- Purpose: the pivot on which a felling grapple's head tilts through 90° under its bracket.
- Measured from the outer face of the first cheek: two 15 mm cheeks with 35 mm holes, outer faces 254 mm apart.
- Between them turns a tube with two bronze bushes, 35 mm bore and 35 mm long; their middles lie 28 mm inboard of the cheeks' middles.
- The pin must stay still in the cheeks. A stop block 10 mm high is welded to the first cheek's outer face, its flat side 20.4 mm from the pin's axis.
- Load: 70 kN at the peak, when the ram presses the head against its stop; half at each end.
- It must come out for service, and must not clamp the cheeks together.
- Rain, mud, grease. 150 a year.

Each end carries 35 kN at 28 mm, so 980 N m. In a 35 mm pin that is 980,000 / 4,209 = 233 MPa, which 42CrMo4 takes easily. I choose that steel mainly because it hardens: the shank is induction hardened and ground, since grit gets into the bushes. They see 29 MPa.

The pin is turned from bar. The shank is 34.95 mm, a running fit. A 50 mm head, 8 mm high, rests on the first cheek, with one flat milled 20 mm from the axis. It lies against the stop block with 0.4 mm of play, so the pin cannot turn and wear the cheeks.

The far end runs 14 mm past the second cheek, threaded M35 × 1.5 at the shank's own diameter. That takes a 1 mm washer and a self-locking nut. The nut is set snug, so it holds without drawing the cheeks in.

The part in OpenSCAD (millimetres):

```openscad
// Tilt pin.

$fn = 96;

PLAY = 0.05;  // running fits, taken off the shaft
PIN_D = 35;
PIN_HEAD_D = 50;
PIN_HEAD_H = 8;
PIN_FLAT = 20;
PIN_NUT_H = 11;
PIN_WASHER_T = 1;
PIN_END = 2;
CHEEK_X = 112;
CHEEK_T = 15;
HEAD_CHAMFER = 1;
END_CHAMFER = 1.5;

CHEEK_GRIP = 2 * (CHEEK_X + CHEEK_T);

eps = 0.01;

function pin_length(grip) = grip + PIN_WASHER_T + PIN_NUT_H + PIN_END;

// Half the section of the pin through (radius, z)
module half_section() {
    r = (PIN_D - PLAY) / 2;
    head_r = PIN_HEAD_D / 2;
    end = pin_length(CHEEK_GRIP);

    polygon([
        [0, -PIN_HEAD_H],
        [head_r - HEAD_CHAMFER, -PIN_HEAD_H],
        [head_r, -PIN_HEAD_H + HEAD_CHAMFER],
        [head_r, 0],
        [r, 0],
        [r, end - END_CHAMFER],
        [r - END_CHAMFER, end],
        [0, end]
    ]);
}

module tilt_pin() {
    difference() {
        rotate_extrude() half_section();

        // flat on the head
        translate([-PIN_HEAD_D / 2, -PIN_FLAT - PIN_HEAD_D, -PIN_HEAD_H - eps])
            cube([PIN_HEAD_D, PIN_HEAD_D, PIN_HEAD_H + 2 * eps]);
    }
}

tilt_pin();
```
